A lift table's actuator pushes back against this member, which spans the base between two rails whose inner faces are 330 mm apart. Two 5 mm plates, their inner faces 13 mm either side of the middle, join it to the actuator's lower pin; the pin's axis lies 62 mm to the left of the member's centreline and 9.5 mm below it. The worst thrust is 7.6 kN, to the right and 25 degrees downwards, and nothing may yield at 1.5 times that. A push-in cable tie needs a 6 mm hole in the top, 35 mm to the far side of the middle and 12 mm to the right of the centreline. The member must stay within the rails' 50 mm height. Yearly need: 2,000, for wet rooms.

Most of the thrust is horizontal, so I lay a 25 x 50 mm tube flat, with its 50 mm depth along the push. A closed section also suits the twist from the offset pin.

Treated as a simple beam, each half carries 3,800 N x 149.5 mm = 568 Nm. Split into its two directions, that gives about 111 MPa from the horizontal part and 80 MPa from the vertical, or some 190 MPa at the corner. In S355 with a 3 mm wall the margin is 1.9. A 2 mm wall would reach about 255 MPa, a margin of 1.4, which is short of the 1.5 asked for.

The tube is sawn square to 330 mm to fit between the rails, and welded there. Its only hole is the 6 mm one for the cable tie, through the upper wall alone. Powder coat follows welding.

CAD program (CadQuery, mm):

```python
"""Cross member, centred on the origin: x points to the far side, y up and z to the right."""

import cadquery as cq

RAIL = (25, 50, 2)
BEAM = (25, 50, 3)
CORNER = 1.5  # outside corner radius of a tube, in walls
RAIL_Y = 190
RAIL_IN = RAIL_Y - RAIL[0]
MOUNT_HOLE = 6
MAINS_MOUNT = (12, 35)

w, h, wall = BEAM
z, x = MAINS_MOUNT

bore = (
    cq.Workplane("YZ")
    .box(w - 2 * wall, h - 2 * wall, 2 * RAIL_IN)
    .edges("|X")
    .fillet((CORNER - 1) * wall)
)
mount_hole = (
    cq.Workplane("XZ", origin=(x, w / 2, z))
    .circle(MOUNT_HOLE / 2)
    .extrude(2 * wall)  # through the first wall only
)

result = (
    cq.Workplane("YZ")
    .box(w, h, 2 * RAIL_IN)
    .edges("|X")
    .fillet(CORNER * wall)
    .cut(bore)
    .cut(mount_hole)
)
```
